Four flat mica heaters warm a vacuum chamber from outside. Each needs something that presses it flat on the wall and evens out its heat.

- Heater: 110 x 224 x 3 mm, 125 W, up to about 160 °C.
- Studs: eight M4 welded to the wall, two across at 60 and four along at 56, centred on the heater. They stand 12 high; nut and washer take 4.2 of that.
- A lead box 14 wide and 8 high reaches 8 mm in from the middle of one end. On the chamber's back, a sensor boss of 18 diameter is centred on the other end's edge.
- Ribs leave a lane 120 wide; the wall is flat for 231.
- On the back heater, two thermal cut-outs must sit flat over the middle, 34 apart, each held by two M3 threads 24 apart. Nothing may press into the heater.
- Quantity: 8,000 a year.

The plate reaches to the heater's edges, 110 x 224, because mica that lifts off the wall overheats. Each stud then presses a field of about 55 x 56 mm, so the pressure is even.

Aluminium 5052 carries heat sideways well. At 3 mm, heater, plate, washer and nut take 10.2 of the stud's 12 mm. The stud holes are 5 mm: 0.5 all round for the scatter of welded studs, and for aluminium growing more than steel.

Both ends have a notch of R12. One clears the lead box, whose corners lie 10.6 from the notch's centre; the other clears the sensor boss by 3 mm. With both ends alike, the plate fits either way round.

Four 3 mm holes in the middle take M3 clinch studs for the cut-outs, with heads flush underneath. Only the back plate uses them, but all four get them: one small press tool then blanks 8,000 equal plates a year.

CAD program (FreeCAD, mm):

```python
"""Heater clamp. Aluminium plate that presses the whole heater on the wall and evens out its heat"""

import FreeCAD as App
import Part
from FreeCAD import Vector

HEATER_W = 110
HEATER_L = 224
HEATER_R = 3
HEATER_NOTCH = 12
CLAMP_T, STUD_GRID = 3, (60, 56, 2, 4)  # pitches and counts, across and along
THERMOSTAT_PITCH = 24
CUTOUT_SPACING = 34
CUTOUT_GRID = (THERMOSTAT_PITCH, CUTOUT_SPACING, 2, 2)
WIDE = {4: 5, 5: 6, 6: 7}  # across bends and welds


def grid(dx, dy, nx, ny):
    return [
        Vector((i - (nx - 1) / 2) * dx, (j - (ny - 1) / 2) * dy, 0)
        for i in range(nx)
        for j in range(ny)
    ]


clamp = Part.makeBox(HEATER_W, HEATER_L, CLAMP_T, Vector(-HEATER_W / 2, -HEATER_L / 2, 0))
corners = [e for e in clamp.Edges if e.BoundBox.ZLength > CLAMP_T / 2]
clamp = clamp.makeFillet(HEATER_R, corners)

cuts = [Part.makeCylinder(WIDE[4] / 2, CLAMP_T, p) for p in grid(*STUD_GRID)]
for end in (-1, 1):
    cuts.append(Part.makeCylinder(HEATER_NOTCH, CLAMP_T, Vector(0, end * HEATER_L / 2, 0)))
for p in grid(*CUTOUT_GRID):
    cuts.append(Part.makeCylinder(1.5, CLAMP_T, p))  # the back one takes the cut-outs' clinch studs

result = clamp.cut(Part.makeCompound(cuts))
Part.show(result)
```
